Two racks turn this shaft through 90 degrees, and it turns a valve's 11 mm square stem, which may sit at either of two positions 45 degrees apart. It must carry 29.2 Nm. Heights are from the valve face. The racks are module 1.25, 20 degrees, 24 mm wide and centred at 39.5 mm, with reference lines 10.375 mm from the axis for a 10 mm rolling radius.

The shaft enters from below through a 25 mm bore, in which it also runs and seals below 14 mm. Its upper bush has a 16.16 mm bore from 63.5 to 75 mm. Above the bush, up to 77.6 mm, a seal in a 19.5 mm bore runs on the shaft. A stop cam sits between 52.5 and 63 mm, must fit at one angle only, and takes up to 3,900 N sideways. The housing's top is at 80 mm; above it stands the VDI/VDE 3845 end, 20 mm high with a 4 mm slot and M6. A 14 mm retaining ring holds the shaft; under it lie a washer and a thrust ring, 1 mm thick each, in a recess 1 mm deep in the housing's top. We build 10,000 a year in damp surroundings.

The shaft must pass a 25 mm bore, so every diameter above the 24.5 mm foot is smaller. Sixteen teeth with a 0.3 profile shift match the racks' offset and come to 23.25 mm over the tips.

I turn it from 11SMnPb30 bar, because it needs many grooves and steps, then hob, mill and broach it. Nickel plating keeps off damp.

Below the teeth, a 17 mm neck lets the hob run out. It is also the weakest section between teeth and stem: 29.2 Nm gives about 33 MPa. Two grooves in the foot hold a split bush and a seal.

The socket is a double square, 12 mm deep, so the stem fits in both positions, and a countersink guides it in. The cam seat has five flats at 16.4 mm and one round land of 18.5 mm, which leaves a single angle for the cam. The hob cannot miss this seat, whose corners and round land stand 0.44 mm outside the tooth roots. A 40 mm hob, about the largest that the neck takes, nicks the land and two of the four corners over the lowest 4 mm; the other two corners lie behind teeth. The model has these nicks, with a cone in place of the hob's arc, and above them the seat stays whole for over 5 mm. The journal above is 16 mm, and a groove over the housing takes the retaining ring.

The model, in build123d:

```python
"""Pinion shaft."""

from math import acos, cos, pi, radians, sin, sqrt, tan
from build123d import *

M6 = (6, 1, 5)
DRILL_POINT, TAP_RUNOUT, COUNTERSINK = 140, 2.5, 0.3
BODY_H = 80
LEAD_ANGLE = 30
TOP_RECESS_DEPTH = 1
LOWER_BORE = 25
UPPER_BORE = 19.5
SHAFT_GLAND_W = 2.6
SHAFT_GLAND_DEPTH = 1.75
LOWER_GLAND_D = LOWER_BORE - 2 * SHAFT_GLAND_DEPTH
MODULE, TEETH, PRESSURE_ANGLE, SHIFT = 1.25, 16, 20, 0.3
BACKLASH = 0.08
PITCH_R, TOOTH_PITCH = MODULE * TEETH / 2, MODULE * pi
TIP_R, ROOT_R = PITCH_R + MODULE * (1 + SHIFT), PITCH_R - MODULE * (1.25 - SHIFT)
SHAFT_BOTTOM, SHAFT_TOP, SHAFT_CHAMFER = 1, BODY_H + 20, 0.5
LOWER_D, LOWER_TOP, LOWER_SEAL_Z, LOWER_BUSH_Z = 24.5, 15.5, 5.5, 11
NECK_D, TEETH_FROM, TEETH_TO = 17, 27, 52.5
HOB_D = 40  # about the largest that the neck takes; past the teeth it nicks the foot of the cam seat
CAM_SEAT_D, CAM_FLATS, MASTER_ANGLE, CAM_SEAT_TOP = 18.5, 16.4, 90, 62.5  # five flats of a hexagon and a round master land, set so that a flat's driving edge lies behind the cam's lobe for the stop at 90 degrees
UPPER_D, UPPER_TOP, UPPER_LEAD = UPPER_BORE - 2 * SHAFT_GLAND_DEPTH, 78.5, 0.8
COLLAR_D, COLLAR_TOP, COLLAR_CONE = 14, BODY_H + 3, 1.5
CLIP_GROOVE_D, CLIP_GROOVE_W = 13.4, 1.1  # DIN 471, 14 x 1
STUB_D, STUB_FLATS, FLATS_L, STUB_CHAMFER = 12, 9, 10, 1
SLOT_W, SLOT_DEPTH = 4, 4  # VDI/VDE 3845 drive slot with M6
STUB_THREAD = 12
SOCKET, SOCKET_DEPTH, SOCKET_PILOT, PILOT_DEPTH, SOCKET_MOUTH = 11, 12, 11.5, 14, 16  # ISO 5211 double square, countersunk at 90 degrees
BUSH_L = 5.8
BUSH_GROOVE_DEPTH = 1.25
BUSH_END_PLAY = 0.2
LOWER_GROOVE_D = LOWER_BORE - 2 * BUSH_GROOVE_DEPTH
RING_T = 1
SHIM_T = 1
CLIP_Z = BODY_H - TOP_RECESS_DEPTH + RING_T + SHIM_T
DOWN = (Align.CENTER, Align.CENTER, Align.MAX)


def slope(angle):
    return tan(radians(angle))


def turned(points):
    """A solid of revolution about z from (radius, z) corners."""
    with BuildPart() as solid:
        with BuildSketch(Plane.XZ):
            with BuildLine():
                Polyline(*points, close=True)
            make_face()
        revolve(axis=Axis.Z)
    return solid.part


def drilled(d, depth):
    """A drilled hole with its point, from z = 0 down."""
    return turned([(0, 0), (d / 2, 0), (d / 2, -depth), (0, -depth - d / 2 / slope(DRILL_POINT / 2))])


def tapped(thread, depth, drill_depth=None, flat=False):
    """A countersunk tapped hole, from z = 0 down."""
    r, core = thread[0] / 2, thread[2] / 2
    floor = drill_depth or depth + TAP_RUNOUT
    point = 0 if flat else core / slope(DRILL_POINT / 2)
    return turned([(0, 0), (r + COUNTERSINK, 0), (r, -COUNTERSINK), (r, -depth), (core, -depth), (core, -floor), (0, -floor - point)])


BOTTOM = Plane(origin=(0, 0, 0), x_dir=(1, 0, 0), z_dir=(0, 0, -1))


def groove(d, z, width, outside):
    """The ring that a groove of floor diameter d, centred at z, takes away."""
    return turned([(d / 2, z - width / 2), (outside, z - width / 2), (outside, z + width / 2), (d / 2, z + width / 2)])


def pinion_section():
    """Involute teeth, one of them on +x."""
    alpha = radians(PRESSURE_ANGLE)
    base = PITCH_R * cos(alpha)
    involute = lambda a: tan(a) - a
    half = (TOOTH_PITCH / 2 + 2 * SHIFT * MODULE * tan(alpha) - BACKLASH) / (2 * PITCH_R) + involute(alpha)
    polar = lambda r, a: (r * cos(a), r * sin(a))
    radii = [base + (TIP_R - base) * (k / 6) ** 1.5 for k in range(7)]
    flank = [(r, half - involute(acos(base / r))) for r in radii]
    foot = half + 0.2 * MODULE / ROOT_R
    with BuildSketch() as section:
        with BuildLine():
            for k in range(TEETH):
                a, step = 2 * pi * k / TEETH, 2 * pi / TEETH
                Line(polar(ROOT_R, a - foot), polar(base, a - half))
                Spline(*[polar(r, a - t) for r, t in flank])
                ThreePointArc(polar(TIP_R, a - flank[-1][1]), polar(TIP_R, a), polar(TIP_R, a + flank[-1][1]))
                Spline(*[polar(r, a + t) for r, t in flank[::-1]])
                Line(polar(base, a + half), polar(ROOT_R, a + foot))
                ThreePointArc(polar(ROOT_R, a + foot), polar(ROOT_R, a + step / 2), polar(ROOT_R, a + step - foot))
        make_face()
    return section.sketch


def socket_section():
    with BuildSketch() as section:
        Rectangle(SOCKET, SOCKET)
        Rectangle(SOCKET, SOCKET, rotation=45)
    return section.sketch


def cam_flats(flats):
    """A hexagon's corners, clockwise, with the side at the master land left out: its two neighbours run on until they meet."""
    spots = [(flats, 0), *[(flats / sqrt(3), -90 - 60 * k) for k in range(4)]]
    return [(r * cos(radians(MASTER_ANGLE + a)), r * sin(radians(MASTER_ANGLE + a))) for r, a in spots]


def cam_seat(play=0.0):
    """The section on which the cam sits; it fits in one position only."""
    with BuildSketch() as seat:
        Circle((CAM_SEAT_D + play) / 2)
        Polygon(*cam_flats(CAM_FLATS + play)[::-1], align=None, mode=Mode.INTERSECT)
    return seat.sketch


def shaft_outline():
    """The turned outline without neck and grooves, in (radius, z) from the top down."""
    c = SHAFT_CHAMFER
    return [(STUB_D / 2 - STUB_CHAMFER, SHAFT_TOP), (STUB_D / 2, SHAFT_TOP - STUB_CHAMFER), (STUB_D / 2, COLLAR_TOP + COLLAR_CONE),
            (COLLAR_D / 2, COLLAR_TOP), (COLLAR_D / 2, UPPER_TOP), (UPPER_D / 2 - UPPER_LEAD * slope(LEAD_ANGLE), UPPER_TOP),
            (UPPER_D / 2, UPPER_TOP - UPPER_LEAD), (UPPER_D / 2, CAM_SEAT_TOP), (CAM_SEAT_D / 2 - c, CAM_SEAT_TOP), (CAM_SEAT_D / 2, CAM_SEAT_TOP - c),
            (CAM_SEAT_D / 2, TEETH_TO), (TIP_R - c, TEETH_TO), (TIP_R, TEETH_TO - c), (TIP_R, LOWER_TOP),
            (LOWER_D / 2, LOWER_TOP - c), (LOWER_D / 2, SHAFT_BOTTOM + c), (LOWER_D / 2 - c, SHAFT_BOTTOM)]


SHAFT_GROOVES = {
    "retaining ring": (CLIP_GROOVE_D, CLIP_Z + CLIP_GROOVE_W / 2, CLIP_GROOVE_W),
    "hob run-out": (NECK_D, (LOWER_TOP + TEETH_FROM) / 2, TEETH_FROM - LOWER_TOP),
    "lower bush": (LOWER_GROOVE_D, LOWER_BUSH_Z, BUSH_L + BUSH_END_PLAY),
    "lower seal": (LOWER_GLAND_D, LOWER_SEAL_Z, SHAFT_GLAND_W),
}

blank = turned([(0, SHAFT_TOP), *shaft_outline(), (0, SHAFT_BOTTOM)])
grooves = [groove(*sizes, LOWER_D) for sizes in SHAFT_GROOVES.values()]
teeth, socket, seat = pinion_section(), socket_section(), cam_seat()
stub_hole, pilot = tapped(M6, STUB_THREAD), drilled(SOCKET_PILOT, PILOT_DEPTH)
# The hob rises out of the cam seat over the nicks' length; a cone stands for its arc, within 0.05 mm
seat_step = CAM_SEAT_D / 2 - ROOT_R
nick_l = sqrt(seat_step * (HOB_D - seat_step))
under_hob = turned([(0, TEETH_TO), (ROOT_R - seat_step / 3, TEETH_TO), (ROOT_R + seat_step * 5 / 3, TEETH_TO + 1.5 * nick_l), (0, TEETH_TO + 1.5 * nick_l)])
with BuildPart() as gaps:
    with BuildSketch(Plane.XY.offset(TEETH_FROM)):
        Circle(LOWER_D)
        add(teeth, mode=Mode.SUBTRACT)
    extrude(amount=TEETH_TO + 1.1 * nick_l - TEETH_FROM)
    add(under_hob, mode=Mode.SUBTRACT)
with BuildPart() as shaft:
    add(blank)
    add(grooves, mode=Mode.SUBTRACT)
    with BuildSketch(Plane.XY.offset(TEETH_TO)):
        Circle(LOWER_D)
        add(seat, mode=Mode.SUBTRACT)
    extrude(amount=CAM_SEAT_TOP - TEETH_TO, mode=Mode.SUBTRACT)
    add(gaps.part, mode=Mode.SUBTRACT)
    with Locations((0, 0, SHAFT_TOP)):
        with GridLocations(STUB_FLATS + STUB_D, 0, 2, 1):
            Box(STUB_D, STUB_D, FLATS_L, align=DOWN, mode=Mode.SUBTRACT)
        Box(SLOT_W, 2 * STUB_D, SLOT_DEPTH, align=DOWN, mode=Mode.SUBTRACT)
        add(stub_hole, mode=Mode.SUBTRACT)
    with Locations(BOTTOM.offset(-SHAFT_BOTTOM)):
        add(pilot, mode=Mode.SUBTRACT)
        Cone(0, SOCKET_MOUTH / 2, SOCKET_MOUTH / 2, align=DOWN, mode=Mode.SUBTRACT)
    with BuildSketch(Plane.XY.offset(SHAFT_BOTTOM)):
        add(socket)
    extrude(amount=SOCKET_DEPTH, mode=Mode.SUBTRACT)

result = shaft.part
```
